In a hand-pumped press that seals coin cells 20 mm across, this part rides on the cell's lid inside a steel sealing cup, keeps the lid electrically apart from the metal behind it, and afterwards pushes the sealed cell out. Measured up from the cup's mouth, the cup has an 18 mm bore from 4.15 to 10 mm and a 21 mm bore above that; at rest the part's lower face is level with the mouth, a spring 20 mm outside and 15.6 mm inside presses on it at 13 mm with 95 N, and after 4.55 mm of upward travel it meets a steel stop with a flat face 14.6 mm across. It then carries 11.8 kN at the press's rated force, or 14.7 kN if the operator pumps until the relief valve opens; spilt electrolyte reaches it, and 300 are needed a year.

The part has to insulate and still carry 11.8 kN, so the stop's face decides the material: 11,800 N / 167 mm² = 70 MPa, and 88 MPa at 14.7 kN. PTFE would flow there. PEEK carries it, with little margin at the higher load, and stands up to the electrolyte. Every face is round, so I turn it from bar; 300 a year do not pay for a mould.

The shank is 17.8 mm across in the 18 mm bore. At full load it swells by about 0.1 mm, so it stays free to slide back. The head is 20.5 mm across and 3 mm thick. Its underside rests on the cup's step at 10 mm, which puts the lower face level with the mouth.

The stop is narrower than the shank, so its load runs straight down through solid plastic and does not bend the head. The head's rim carries only the spring.

The model, in build123d:

```python
"""Core. Insulates the cell's lid from the cup, shares the load with the curl once it bottoms, and pushes the sealed cell out"""

from build123d import *

SLIP = 0.1  # loose sliding clearance
LOOSE = 0.5  # between faces that must not touch
BREAK = 0.3
CORE_D = 18
CORE_L = 10
CORE_HEAD_D = 21
CORE_HEAD_H = 3
CORE_H = CORE_L + CORE_HEAD_H
UP = (0, 0, 1)


def outline(points, at=(0, 0, 0), way=UP):
    corners = [Vector(p[0] / 2, p[1]) for p in points]
    path = []
    for k, (point, corner) in enumerate(zip(points, corners)):
        beside = corners[k - 1], corners[(k + 1) % len(corners)]
        path += [corner + (other - corner).normalized() * point[2] for other in beside] if len(point) > 2 else [corner]
    frame = Plane(origin=at, z_dir=way)
    with BuildSketch(Plane(origin=at, x_dir=frame.x_dir, z_dir=-frame.y_dir)) as half:
        Polygon(*path, align=None)
    return half.sketch


d, head = CORE_D - 2 * SLIP, CORE_HEAD_D - LOOSE
with BuildPart() as core:
    revolve(outline([(0, 0), (d, 0, BREAK), (d, CORE_L), (head, CORE_L), (head, CORE_H, BREAK), (0, CORE_H)]), Axis.Z)

result = core.part
```
